In a bench mixer, rubber columns stand inside the housing while the tray they carry circles above it. This piece links the top of one column to the tray.

Datum: the tray's underside, heights downward.

- Tray: 2 mm sheet, held by an M4 x 10 screw from above.
- Housing top: from 26 to 27.5 mm, with a 35 mm hole round this piece.
- Rubber column: 24 mm in diameter, beginning at 36 mm, moulded onto this piece.
- It moves with the tray on a 1.8 mm radius at up to 2,400 rpm and must stay 3 mm clear of the hole's edge.
- Up to 20 N up or down.
- Each kilogram that moves costs the drive 114 N.
- Four per machine, 4,000 a year.

The piece bridges the 36 mm from tray to rubber as a plain round bar, 19 mm in diameter. In the 35 mm hole that would leave 8 mm if it stood centred, and leaves 8 - 1.8 = 6.2 mm on the orbit, twice what is asked.

Because it moves, it is aluminium: about 29 g each, so four add roughly 13 N to the drive's load. Steel would nearly triple that.

The top is flat against the tray, with an M4 thread 11 mm deep. The screw reaches 8 mm into it, so it cannot bottom.

The lower end carries a spigot 12 mm across and 6 long, for the rubber to be bonded round. It adds bonding area and holds against side load, and its end is chamfered by 1 mm so that no sharp edge cuts the flexing rubber.

All of it is turned from bar.

CAD program (build123d, mm):

```python
"""Spacer head. z points up from the face that meets the rubber; the tray's underside is at z = 36."""

from build123d import *

STANDING = (Align.CENTER, Align.CENTER, Align.MIN)
FOOT_H = 10
BASE_T = 12
BASE_TOP = FOOT_H + BASE_T
HEIGHT = 88
DECK = BASE_TOP + HEIGHT
TRAY_Z = DECK + 26
SPACER_D = 19
RUBBER_L = 70
SPACER_FLANGE = 8
SPACER_TAP = 11
SPIGOT_D, SPIGOT_L = 12, 6  # knurled, and bonded into the rubber
RUBBER_Z = BASE_TOP + SPACER_FLANGE
SPACER_HEAD_L = TRAY_Z - RUBBER_Z - RUBBER_L


def make_spigot():
    with BuildPart() as spigot:
        Cylinder(SPIGOT_D / 2, SPIGOT_L, align=STANDING)
        chamfer(spigot.edges().sort_by(Axis.Z)[-1], 1)
    return spigot.part


with BuildPart() as head:
    Cylinder(SPACER_D / 2, SPACER_HEAD_L, align=STANDING)
    chamfer(head.edges().sort_by(Axis.Z)[-1], 0.5)
    add(make_spigot(), rotation=(180, 0, 0))
    with Locations((0, 0, SPACER_HEAD_L)):
        Hole(2, SPACER_TAP)
        Hole(3.3 / 2, SPACER_TAP + 2)

result = head.part
```
